This is the belly cover of a drone's hub, rinsed daily; 3,000 a year. Datum: hub centre at arm height, z up.

- Canopy: rim at z = 0, corners (±41, ±140), (±99, ±107), (±114, ±56), (±146, ±34), radius 4. Its skirt is 1.0 to 1.15 mm thick inside that outline, 2.2 mm high. Its screw towers end at z = 30, at (±20, ±121), for 2.9 mm screws from below; the hub plates are notched there.
- Hub plate: underside z = −22.5, with 2.9 mm screws from above at (0, ±108).
- Six arms, every 60° from +x: 44 mm collars on z = 0. Each has a 6 mm hose rising at radius 110, and 5.5 mm screw heads to reach at radii 94 and 126, 23 mm either side.
- Leg sockets: 32 by 38 mm at (±88.7, ±57).
- Battery plug: 46 by 21 mm at (0, 16).
- Hose manifold: M8 stud at (0, −44).
- Cables: 12 mm grommets at (±62, −30), (0, 76).

This piece is full of openings, so it is injection moulded in weatherproof ASA with a 2.2 mm wall, and all of them come from the one draw. The floor's outside lies at z = −33, which leaves 8.3 mm between its inside and the hub plate.

A lip about 1 mm thick rises 2 mm inside the canopy's skirt and centres the two covers. The canopy's screws need heads reachable from below, so four hollow wells run up from the floor to z = 30. Each has a 2.5 mm seat at its top, and a driver goes up the bore, which narrows from 8.4 to 6.8 mm. Two bosses meet the hub plate and hang the shell from it.

The legs get 42 mm square windows, and the plug's opening leaves 1 mm all round. The 24 holes of 6.2 mm under the arm screws pass a driver and also drain the shell, so water that gets in does not stand. Six ribs stand out from the chin.

The model, in CadQuery:

```python
"""Lower shell."""

import math
import cadquery as cq

ARMS = 6
ARM_Z = 433  # the arms' axes above the ground the drone stands on
DRAFT = 1
HUB_PLAN = [(41, -140), (99, -107), (114, -56), (146, -34)]  # one quarter: nose, arm face, recess, side face
HUB_CORNER = 4
SHELL_WALL = 2.2
SHELL_DRAFT = 2
SHELL_LIP = 2
NOSE_Y = HUB_PLAN[0][1]
BELLY_KNEE, BELLY_DEPTH, BELLY_INSET = 21, 33, 10
CHIN_RIBS, CHIN_PITCH, CHIN_WIDTH = 6, 13, 8
SHELL_TOWERS = [(x, y) for y in (-121, 121) for x in (-20, 20)]
TOWER_TOP = 30
SHELL_BOSSES = [(0, -108), (0, 108)]
PLATE_T = 2.5
PLATE_GAP = 40
GROMMET_BORE = 12
CLAMP_BOLT_X, CLAMP_BOLT_Y = (94, 126), 23
COLLAR_D, COLLAR_FROM = 44, 137
MAIN_SOCKET_Y = 16
MANIFOLD_Y = -44
MANIFOLD_STUD_D = 8
HOSE_ENTRY_X = 110
SKID_X = 228
SKID_Z = 17
LEG_Y = 57
LEG_LEAN = 19.5
Z = cq.Vector(0, 0, 1)


def sin(angle):
    return math.sin(math.radians(angle))


def cos(angle):
    return math.cos(math.radians(angle))


def tan(angle):
    return math.tan(math.radians(angle))


def polar(r, angle):
    return (r * cos(angle), r * sin(angle))


def ring_of(r, count, first=0):
    return [polar(r, first + 360 * k / count) for k in range(count)]


def quartered(quarter):
    """An anticlockwise outline from its quarter at +x, -y."""
    half = quarter + [(x, -y) for x, y in reversed(quarter)]
    return half + [(-x, y) for x, y in reversed(half)]


def inset(points, by):
    """An anticlockwise polygon with each side moved inward."""
    moved = []
    for before, here, after in zip(points[-1:] + points, points, points[1:] + points[:1]):
        a, b = (Z.cross(cq.Vector(*q) - cq.Vector(*p)).normalized() for p, q in ((before, here), (here, after)))
        moved.append((cq.Vector(*here) + (a + b) * (by / (1 + a.dot(b)))).toTuple()[:2])
    return moved


def level(z):
    return cq.Workplane("XY", origin=(0, 0, z))


PLATE_TOP = PLATE_GAP / 2 + PLATE_T
LEG_TOP_X = SKID_X - (ARM_Z - PLATE_TOP - SKID_Z) * tan(LEG_LEAN)
LEG_TOPS = [(sx * LEG_TOP_X, sy * LEG_Y) for sx in (1, -1) for sy in (-1, 1)]
CLAMP_BOLTS = [(x, y) for x in CLAMP_BOLT_X for y in (-CLAMP_BOLT_Y, CLAMP_BOLT_Y)]
ARM_ANGLES = [360 * k / ARMS for k in range(ARMS)]
ROOT_BOLT_SPOTS = [(x * cos(a) - y * sin(a), x * sin(a) + y * cos(a)) for a in ARM_ANGLES for x, y in CLAMP_BOLTS]
RADAR_LEAD_SPOTS = [(x, -30) for x in (-62, 62)]
PUMP_LEAD_SPOT = (0, 76)
GROMMET_SPOTS = RADAR_LEAD_SPOTS + [PUMP_LEAD_SPOT]
HOSE_SPOTS = ring_of(HOSE_ENTRY_X, ARMS)


def hub_walls(rows):
    """The hub's plan, lofted through (height, inset) rows."""
    wires = []
    for z, by in rows:
        corners = [cq.Vector(x, y, z) for x, y in inset(quartered(HUB_PLAN), by)]
        wire = cq.Wire.makePolygon(corners, close=True)
        wires.append(wire.fillet2D(HUB_CORNER, wire.Vertices()))
    return cq.Workplane(obj=cq.Solid.makeLoft(wires, True))


def belly_body(wall=0.0):
    """The lower shell with its ribbed chin, less a wall."""
    knee, top = BELLY_KNEE - 0.35 * wall, 1 if wall else 0
    body = hub_walls([
        (wall - BELLY_DEPTH, BELLY_INSET + 0.5 * wall),
        (-knee, wall + knee * tan(SHELL_DRAFT)),
        (top, wall - top * tan(SHELL_DRAFT)),
    ])
    y0, y1 = NOSE_Y + 1.2 + wall, NOSE_Y + 14
    ribs = (
        level(-16)
        .pushPoints([((k - (CHIN_RIBS - 1) / 2) * CHIN_PITCH, (y0 + y1) / 2) for k in range(CHIN_RIBS)])
        .rect(CHIN_WIDTH - 1.6 * wall, y1 - y0)
        .extrude(-(BELLY_DEPTH - 17 - wall), taper=SHELL_DRAFT)
    )
    return body.union(ribs)


WELL_D, WELL_FLOOR = 8.4, 2.5


def floor_holes(spots, d):
    return level(-BELLY_DEPTH).pushPoints(spots).circle(d / 2).extrude(SHELL_WALL)


floor = SHELL_WALL - BELLY_DEPTH
shell = (
    belly_body()
    .union(hub_walls([(-0.5, 1.2), (SHELL_LIP, 1.3)]))  # lip
    .cut(belly_body(SHELL_WALL))
    .cut(hub_walls([(0, SHELL_WALL + 0.02), (SHELL_LIP + 1, SHELL_WALL + 0.02)]))
)

# wells for the canopy's screws
towers = level(floor - 0.5).pushPoints(SHELL_TOWERS).circle(11.8 / 2).extrude(TOWER_TOP - floor + 0.5, taper=0.75)
wells = (
    level(-BELLY_DEPTH - 1)
    .pushPoints(SHELL_TOWERS)
    .circle(WELL_D / 2)
    .extrude(BELLY_DEPTH + 1 + TOWER_TOP - WELL_FLOOR, taper=0.75)
)
screws = level(0).pushPoints(SHELL_TOWERS).circle(3.2 / 2).extrude(TOWER_TOP)
shell = shell.union(towers).cut(wells).cut(screws)

bosses = level(floor - 0.5).pushPoints(SHELL_BOSSES).circle(6.6 / 2).extrude(-PLATE_TOP - floor + 0.5, taper=DRAFT)
pilots = level(floor).pushPoints(SHELL_BOSSES).circle(2.3 / 2).extrude(-PLATE_TOP - floor)
shell = shell.union(bosses).cut(pilots)

arm_opening = cq.Workplane("YZ", origin=(COLLAR_FROM - 7, 0, 0)).circle((COLLAR_D + 0.4) / 2).extrude(30)
for angle in ARM_ANGLES:
    shell = shell.cut(arm_opening.rotate((0, 0, 0), (0, 0, 1), angle))

leg_window = cq.Sketch().rect(42, 42).vertices().fillet(5)
for x, y in LEG_TOPS:
    shell = shell.cut(
        cq.Workplane("XY", origin=(x, y, -BELLY_DEPTH - 1)).placeSketch(leg_window).extrude(14, taper=SHELL_DRAFT)
    )

main_window = (
    level(-BELLY_DEPTH)
    .center(0, MAIN_SOCKET_Y)
    .rect(48, 23)
    .extrude(SHELL_WALL)
    .edges("|Z")
    .fillet(2)
)
shell = (
    shell.cut(main_window)
    .cut(floor_holes([(0, MANIFOLD_Y)], MANIFOLD_STUD_D + 0.4))
    .cut(floor_holes(GROMMET_SPOTS, GROMMET_BORE))
    .cut(floor_holes(HOSE_SPOTS, 14))
    .cut(floor_holes(ROOT_BOLT_SPOTS, 6.2))  # for a driver, and to drain the shell
)

result = shell
```
